A breaker's closing spring stands upright in a tube. A rod from a crank above passes down through the spring and pulls up its lower end. This part joins rod and spring.

- Spring: Ø102 outside, 11.5 mm wire, 1635 N slack and 4520 N charged, over 60 mm of travel.
- Tube: Ø104 inside. It guides the part.
- Rod: 12 mm thick, with an eye of 12 mm radius on a Ø12 hardened pin, 40 mm long. The pin's axis lies 16 mm above the spring's lower end.
- The crank's radius is 30 mm and the rod is 176 mm long, so the rod swings almost 10° each way.
- At the lowest point the truck's floor is 10 mm below the spring's end.
- The spring is released in a fraction of a second at each closing.

Make 400 a year.

The spring pushes down on a ring and the rod pulls up in the middle, so the part is a disc with a boss. Both are turned from one slug of C45, then zinc plated.

The disc is Ø103.4 and runs in the tube with 0.3 mm all round, which takes the side pull of the slanting rod. It is 8 mm thick and stays 2 mm off the floor. From the spring's mean radius to the boss the lever is 25 mm. At 4520 N this bends the disc with about 85 MPa at most.

The boss is Ø40 and 30 mm high, and stands freely inside the spring. A 12.5 mm slot right across it lets the rod swing. It stops 2 mm above the disc, which so stays whole. The pin is pressed into a reamed hole through both cheeks, each 13.75 mm thick, and bears on them with 4520 / (12 × 27.5) = 14 MPa.

The model, in CadQuery:

```python
"""Closing seat."""

import cadquery as cq

press = 0.02  # what a seat for a dowel or a bearing is made under its size
cam_at = (175, 298)
spring_crank_r = 30
spring_rod_l = 176
abutment_z = 240
closing_spring_l = 164
spring_guide_d = 108
spring_guide_t = 2
seat_pin_z = cam_at[1] - spring_crank_r - spring_rod_l

r = spring_guide_d / 2 - spring_guide_t - 0.3

slot = cq.Workplane("YZ").center(0, (2 + 30) / 2).rect(2 * 6.25, 30 - 2).extrude(r, both=True)
pin_hole = (
    cq.Workplane("XZ")
    .center(0, seat_pin_z - abutment_z + closing_spring_l)
    .circle((12 - press) / 2)
    .extrude(r, both=True)
)

result = (
    cq.Workplane("XZ")
    .polyline([(0, -8), (r - 1, -8), (r, -7), (r, 0), (20, 0), (20, 30), (0, 30)])
    .close()
    .revolve(360, (0, 0, 0), (0, 1, 0))
    .cut(slot)
    .cut(pin_hole)
)
```
